Design the small gear that drives a mixer's drum through a cast ring of 74 teeth, module 6, 20° pressure angle. The ring leans 26° to this gear's shaft, and its teeth spread over about 27 mm along the shaft. Its pitch line passes 33 mm from the shaft's axis; its teeth reach 3 mm past that line toward the shaft, and its spaces go 11.4 mm the other way. The mesh may be set up to 1.5 mm too deep. The shaft is 20 mm, with a 6 mm key standing 2.5 mm proud. A jam brings 75 N·m. The teeth run dry in sand. 500 are made a year.

A 33 mm pitch radius at module 6 means 11 teeth. So few would be undercut by a standard hob: the limit at 20° is a profile shift of 0.36. I take 0.4, which also thickens the roots. The tips then stand at 41.4 mm, 3 mm short of the ring's roots, and the gear's own roots clear the ring's tips by 2.1 mm. Both gaps survive a mesh 1.5 mm too deep.

A width of 30 mm covers the leaning ring's 27 mm at the pitch line. Above the keyway 15 mm of metal remains under the tooth roots.

Sand wears dry teeth, and these meet 6.7 times as often as the ring's. So the gear is C45, hobbed and then hardened, and the bore is ground afterwards to put right what hardening moved.

The part in FreeCAD (millimetres):

```python
"""Pinion."""

import FreeCAD as App
import Part
from FreeCAD import Vector
from math import acos, cos, hypot, pi, radians, sin, tan

MODULE = 6
PINION_TEETH = 11
SHIFT = 0.4
PRESSURE = 20
PINION_W = 30
SHAFT_BEARING = (20, 47, 14)
KEYWAY = 6.07
KEY_HIGH = 2.8

Z = Vector(0, 0, 1)


def turned(points):
    """A half section of (radius, z), revolved about z."""
    section = Part.makePolygon([Vector(r, 0, z) for r, z in points + points[:1]])
    return Part.Face(section).revolve(Vector(), Z, 360)


def keyed_bore(d, z0, z1):
    room = turned([(0, z0), (d / 2 + 0.5, z0), (d / 2, z0 + 0.5), (d / 2, z1 - 0.5), (d / 2 + 0.5, z1), (0, z1)])
    key = Part.makeBox(d / 2 + KEY_HIGH, KEYWAY, z1 - z0, Vector(0, -KEYWAY / 2, z0))
    return room.fuse(key)


pitch_r, alpha = MODULE * PINION_TEETH / 2, radians(PRESSURE)
base, tip, root = pitch_r * cos(alpha), pitch_r + MODULE * (1 + SHIFT), pitch_r - MODULE * (1.25 - SHIFT)


def flank(r, side):
    roll = acos(min(base / r, 1))
    half = (pi / 2 + 2 * SHIFT * tan(alpha)) / PINION_TEETH + tan(alpha) - alpha - tan(roll) + roll
    return Vector(r * cos(half), side * r * sin(half), 0)


def spline(points):
    curve = Part.BSplineCurve()
    curve.interpolate(points)
    return curve


radii = [base + (tip - base) * (k / 6) ** 1.5 for k in range(7)]
outline = [
    Part.LineSegment(flank(root / 2, -1), flank(base, -1)),
    spline([flank(r, -1) for r in radii]),
    Part.Arc(flank(tip, -1), Vector(tip, 0, 0), flank(tip, 1)),
    spline([flank(r, 1) for r in reversed(radii)]),
    Part.LineSegment(flank(base, 1), flank(root / 2, 1)),
    Part.LineSegment(flank(root / 2, 1), flank(root / 2, -1)),
]
tooth = Part.Face(Part.Wire([c.toShape() for c in outline])).extrude(Z * PINION_W)

piece = Part.makeCylinder(root, PINION_W)
teeth = [tooth.rotated(Vector(), Z, 360 * k / PINION_TEETH) for k in range(PINION_TEETH)]
piece = piece.multiFuse(teeth).removeSplitter()

corners = [
    e
    for e in piece.Edges
    if abs(e.Vertexes[0].Z - e.Vertexes[-1].Z) > PINION_W / 2
    and hypot(e.CenterOfMass.x, e.CenterOfMass.y) < root + 0.01
]
piece = piece.makeFillet(0.38 * MODULE, corners)

result = piece.cut(keyed_bore(SHAFT_BEARING[0], 0, PINION_W))
Part.show(result)
```
